- Hangs a gear motor under the head of a lift, and lets it slide to tension a toothed belt.
- Datum: motor axis and the underside of the head, which is flat.
- Motor: NEMA 34 face, 86 mm square and 11 mm thick; pilot 73 mm across and 2 mm high; four clearance holes for M5 on a 69.6 mm square. It weighs 4.6 kg. Its shaft points up through the head.
- Head: four M6 threads, 40 mm each way along the belt and 56 mm each way across it.
- Movement: at least 3 mm each way along the belt.
- Load: the motor's weight, and a belt pull of 110 N when the drive slips.
- Tightened from below with the motor in place.
- Dry air, 12 a year.

Motor and head each have their own bolt pattern, and one must slide on the other. A flat plate between them is the simplest answer.

It is 6 mm 6061-T6, 110 × 140 mm. The outline and four slots are laser-cut. The slots are 15 mm long and 6.6 mm wide, so an M6 screw can move 4.5 mm each way along the belt. Lying 56 mm off the axis, they are clear of the 86 mm motor face, and a key reaches their screws from below.

A laser edge is not accurate enough to centre the motor, so the pilot's seat is bored to 73.1 mm. The four M5 threads are tapped in the same set-up. The motor's screws come up through its own face into these threads. With 16 mm screws through an 11 mm face, 5 mm engage and nothing stands out above, so the plate lies flat against the head.

The part in build123d (millimetres):

```python
"""Motor plate. z = 0 is its lower face, on the motor; the underside of the head is at z = 6. x runs along the belt."""

from build123d import *

M3 = 3
M4 = 4
M5 = 5
M6 = 6
M8 = 8
M10 = 10
M12 = 12
M16 = 16
M25 = 25
CLEAR = {M3: 3.4, M4: 4.5, M5: 5.5, M6: 6.6, M8: 9, M10: 11, M12: 12.2, M16: 16.2, M25: 25.2}  # clearance holes; the slots are as wide as that for M6
PLATE_CORNER_R = 4
AXIS_Y = -208
HEAD_Z = 994
SCREW_X = -124
BELT_PITCH = 3
BELT_TEETH = 200
PULLEY_TEETH = 40
BELT_SPAN = (BELT_TEETH - PULLEY_TEETH) * BELT_PITCH / 2
MOTOR_X = SCREW_X - BELT_SPAN
MOTOR_HOLES = 69.6
MOTOR_FLANGE_T = 11
MOTOR_PLATE_L, MOTOR_PLATE_W, MOTOR_PLATE_T, MOTOR_SEAT, MOTOR_SLOT_L, MOTOR_SLOT_X, MOTOR_SLOT_Y = 110, 140, 6, 73.1, 15, 40, 56
HIGH = (Align.CENTER, Align.CENTER, Align.MAX)
BOTH = (-1, 1)
FLIP = Rot(180, 0, 0)


def corners(size):
    return [(a * size[0] / 2, b * size[1] / 2) for a in BOTH for b in BOTH]


MOTOR_AT = Pos(MOTOR_X, AXIS_Y, HEAD_Z - MOTOR_PLATE_T)
MOTOR_SCREWS = [MOTOR_AT * Pos(x, y, -MOTOR_FLANGE_T) * FLIP for x, y in corners((MOTOR_HOLES, MOTOR_HOLES))]


def drill(places, d, depth, origin=Location()):
    """Holes from the screws' seats, in the piece that stands at origin."""
    with Locations(*[origin.inverse() * place for place in places]):
        Cylinder(d / 2, depth, align=HIGH, mode=Mode.SUBTRACT)


with BuildPart() as plate:
    with BuildSketch():
        RectangleRounded(MOTOR_PLATE_L, MOTOR_PLATE_W, PLATE_CORNER_R)
        Circle(MOTOR_SEAT / 2, mode=Mode.SUBTRACT)
        with GridLocations(2 * MOTOR_SLOT_X, 2 * MOTOR_SLOT_Y, 2, 2):  # slots tension the belt
            SlotOverall(MOTOR_SLOT_L, CLEAR[M6], mode=Mode.SUBTRACT)
    extrude(amount=MOTOR_PLATE_T)
    drill(MOTOR_SCREWS, M5, MOTOR_FLANGE_T + MOTOR_PLATE_T, MOTOR_AT)

result = plate.part
```
